Each leg of a floor-standing food-line station ends in a part that joins one upright post to two floor studs.

Datum: the post's axis, with x pointing away from the other leg.
- The post is 88.9 mm tube with a 3 mm wall, welded on top, square to the part.
- Two M20 studs stand 260 mm from the axis, at +69.5° and −69.5° to x. A nut 30 mm across flats clamps from above and another from below.
- A 6 mm upright gusset will be welded on top along each of these two lines, from 101 to 230 mm from the axis. Its inner corner is cut away to a 57 mm radius, and above the cut it is welded to the post.
- Up to 800 N on one stud.
- Water inside the post must be able to run out.
- Hosed down daily.
- 120 a year.

The part only has to spread one post to two studs, so it is a flat chevron cut by laser from 8 mm 304 plate. Nothing is bent.

A 50 mm radius round the post leaves a ledge of 5.5 mm for the weld. Each arm tapers to a 25 mm radius at its stud, which carries the whole nut. The 21 mm holes leave the M20 studs 0.5 mm of scatter each way.

The gussets stiffen the arms, so the weak place is where they end, 30 mm short of the stud. There the arm is about 56 mm wide: 800 × 30 / (56 × 8²/6) = 40 MPa.

The inner corner between the arms is rounded to 40 mm. An 8 mm hole on the post's axis drains the tube.

The model, in build123d:

```python
"""Foot."""

import math
from build123d import *

FOOT_T = 8
FOOT_REACH = 260
FOOT_SPLAY = 20.5
FOOT_TIP_R, FOOT_HEEL_R, FOOT_CROTCH_R = 25, 50, 40
STUD_HOLE = 21


def polar(radius, angle):
    return Vector(radius * math.cos(math.radians(angle)), radius * math.sin(math.radians(angle)))


def outline(*points):
    """A polygon, whichever way round its points go."""
    points = [tuple(p)[:2] for p in points]
    area = sum(a[0] * b[1] - b[0] * a[1] for a, b in zip(points, points[1:] + points[:1]))
    return Face(Wire.make_polygon(points if area > 0 else points[::-1]))


flank = math.degrees(math.acos((FOOT_HEEL_R - FOOT_TIP_R) / FOOT_REACH))
with BuildPart() as foot:
    with BuildSketch() as plan:
        Circle(FOOT_HEEL_R)
        for angle in (90 - FOOT_SPLAY, FOOT_SPLAY - 90):
            tip = polar(FOOT_REACH, angle)
            add(outline(polar(FOOT_HEEL_R, angle - flank), tip + polar(FOOT_TIP_R, angle - flank), tip + polar(FOOT_TIP_R, angle + flank), polar(FOOT_HEEL_R, angle + flank)))
            with Locations(tip):
                Circle(FOOT_TIP_R)
                Circle(STUD_HOLE / 2, mode=Mode.SUBTRACT)
        fillet([v for v in plan.vertices() if abs(v.Y) < 0.01 and v.X > FOOT_HEEL_R], FOOT_CROTCH_R)
        Circle(FOOT_T / 2, mode=Mode.SUBTRACT)  # drains the post
    extrude(amount=FOOT_T)

result = foot.part
```
